The switch needs a lid that closes its top and both sides and lifts off for repair. Sizes in mm from the left side, port face and underside (x, y, z).
- Tray walls: outer faces x0.91 and x440.09, up to z41.8.
- The front panels fill y0 to 13; the case ends at y520.
- Rack limits: 450 wide, 44.45 high. Neighbours slide past closely, so nothing may stand proud.
- M3 screws, both sides: y19.7/178/333.5/486,z5.4 and y19.7,z37.2. Top: x7.7/132.4/257,y16.6 and x68.8/178/276/374,y513.
- Rail screws M4 pass into the tray, both sides: y29/106/132/214.5/315.5/395.5/421/494,z5.9/37.2.
- Earth lug, 26 x 10 at most, seats on the tray's bare left wall round y458,z21.85.
- Hung beneath by 2.4 rivets: air baffles at x6/66.5/127,y177/202.5/244; a bracket at x342/354,y19 and x348,y40.
- Indoor air; visible surface. 4,000 a year.

A single folded U covers the top and both sides with no seam along the upper edges. It is galvanised steel, 0.91 mm, painted grey. With 61 round holes and two windows, a turret punch and a brake are enough at this volume.

It is 441 wide and reaches z = 43.7, inside both rack limits. The sides end 0.3 mm above the underside, so the cover never carries the case.

Flush heads decide the holes. A 90° countersink for a 5.5 mm head over a 3.3 mm hole would be 1.1 mm deep, more than the sheet. At 120° it is 0.64 mm. The rivets get the same angle.

Rail screws pass through 5.5 mm holes, so they thread into the tray alone and only clamp the cover. A 28 x 12 window lets the earth lug touch the tray. A second window, 4 x 11.5, lies near the right rear corner.

The punches enter from outside, which leaves the burr inside.

The model, in CadQuery:

```python
"""Cover."""

import cadquery as cq

WIDTH, DEPTH, HEIGHT = 441, 520, 43.7
SKIN = 0.91
BEND_R = 0.8
NOSE, SEAM = 13, 0.3  # port panel and end cap stand ahead of the cover
SINK_ANGLE = 120
SCREW_SINK, SCREW_HOLE = 5.5, 3.3
RIVET_SINK = 4.8
RIVET_HOLE = 2.5
RACK_YS, RACK_HOLE = (29, 106, 132, 214.5, 315.5, 395.5, 421, 494), 5.5
UPPER_Z = 37.2
RACK_LOW_Z, SCREW_LOW_Z = 5.9, 5.4
SIDE_SCREW_YS = (19.7, 178, 333.5, 486)
LIP_SCREW_Y = 16.6
LIP_SCREW_XS = (7.7, 132.4, 257)
SIDE_WINDOW_Y, SIDE_WINDOW_Z, SIDE_WINDOW = 508, 19, (4, 11.5)
EARTH_Y = 458
EARTH_WINDOW = (28, 12)
BAY_X = 348
BRACKET_RIVETS = ((-6, 19), (6, 19), (0, 40))
BAFFLE_XS, BAFFLE_RIVET_YS = (6, 66.5, 127), (177, 202.5, 244)
SUPPLY_WALL_XS = [13.2 + 60.2 * i for i in range(3)]
FAN_PITCH = 49
FAN_WALL_XS = [SUPPLY_WALL_XS[-1] + FAN_PITCH * (i + 1) for i in range(5)]
FLANGE_HOLE = 4.6
REAR_SCREW_Y = 513
TOP = cq.Workplane("XY", origin=(0, 0, HEIGHT))
RIGHT = cq.Workplane("YZ", origin=(WIDTH, 0, 0))
LEFT = cq.Workplane(cq.Plane(origin=(0, 0, 0), xDir=(0, -1, 0), normal=(-1, 0, 0)))

RACK_THREADS = [(y, z) for y in RACK_YS for z in (RACK_LOW_Z, UPPER_Z)]
SIDE_SCREWS = [(SIDE_SCREW_YS[0], UPPER_Z)] + [(y, SCREW_LOW_Z) for y in SIDE_SCREW_YS]
LIP_SCREWS = [(x, LIP_SCREW_Y) for x in LIP_SCREW_XS]
REAR_SCREWS = [(x - FLANGE_HOLE, REAR_SCREW_Y) for x in [SUPPLY_WALL_XS[1], *FAN_WALL_XS[::2]]]
BAFFLE_RIVETS = [(x, y) for x in BAFFLE_XS for y in BAFFLE_RIVET_YS]
CENTRE_RIVETS = [(BAY_X + x, y) for x, y in BRACKET_RIVETS]


def block(xs, ys, zs):
    return cq.Workplane("XY", origin=(xs[0], ys[0], zs[0])).box(
        xs[1] - xs[0], ys[1] - ys[0], zs[1] - zs[0], centered=False
    )


def both(size, middle=0):
    return middle - size / 2, middle + size / 2


def countersinks(body, plane, places, d, hole):
    return body.copyWorkplane(plane).pushPoints(places).cskHole(hole, d, SINK_ANGLE, depth=SKIN)


# folded sheet, open below and at both ends
outside = block((0, WIDTH), (NOSE, DEPTH), (SEAM, HEIGHT)).edges("|Y and >Z").fillet(BEND_R + SKIN)
inside = (
    block((SKIN, WIDTH - SKIN), (NOSE - 1, DEPTH + 1), (SEAM - 1, HEIGHT - SKIN))
    .edges("|Y and >Z")
    .fillet(BEND_R)
)
cover = outside.cut(inside)

# clearance holes for the rail screws, through both sides
cover = cover.cut(
    cq.Workplane("YZ").pushPoints(RACK_THREADS).circle(RACK_HOLE / 2).extrude(WIDTH)
)

cover = countersinks(cover, RIGHT, SIDE_SCREWS, SCREW_SINK, SCREW_HOLE)
cover = countersinks(cover, LEFT, [(-y, z) for y, z in SIDE_SCREWS], SCREW_SINK, SCREW_HOLE)
cover = countersinks(cover, TOP, LIP_SCREWS + REAR_SCREWS, SCREW_SINK, SCREW_HOLE)
cover = countersinks(cover, TOP, BAFFLE_RIVETS + CENTRE_RIVETS, RIVET_SINK, RIVET_HOLE)

cover = cover.cut(
    block((WIDTH - SKIN, WIDTH), both(SIDE_WINDOW[0], SIDE_WINDOW_Y), both(SIDE_WINDOW[1], SIDE_WINDOW_Z))
)
cover = cover.cut(block((0, SKIN), both(EARTH_WINDOW[0], EARTH_Y), both(EARTH_WINDOW[1], HEIGHT / 2)))

result = cover
```
